- Closes the wiring end of a small capacitor pack, over soldered leads that would otherwise press into its thin outer film.
- Datum: the flat top of a soft hot-melt bed, round-ended, 22 x 4.5 mm, centred on the pack. The clipped leads end 0.5 mm below this face.
- Around it: a shrunk film, round-ended inside, 24.3 x 12.7 mm. The film's end turns in over this part and leaves a centred, round-ended opening of 19.8 x 8.1 mm.
- Load: a fingertip's push when the pack is pressed into its clip.
- Must insulate and meet UL 94 V-0, in air up to 55 °C.
- Quantity: 100,000 a year.

A flat piece is enough, because the glue bed carries it in the middle and the film's rim holds its edge. I cut it from 0.5 mm flame-retardant polycarbonate film on a steel-rule die, which needs one thickness and no forming.

It is round-ended like the film, 23.8 x 12.1 mm. That leaves 0.25 mm at each end and 0.3 mm above and below, so the film can close round it. The rim laps over it by 2 mm all round. The rounded outline has no corner that could cut the film as it shrinks. Above and below the bed the cover overhangs by 3.8 mm, and there it relies on its own stiffness.

The model, in CadQuery:

```python
"""End cover."""

import cadquery as cq

COVER_W, COVER_H, COVER_T = 23.8, 12.1, 0.5

result = cq.Workplane("XY").slot2D(COVER_W, COVER_H).extrude(COVER_T)
```
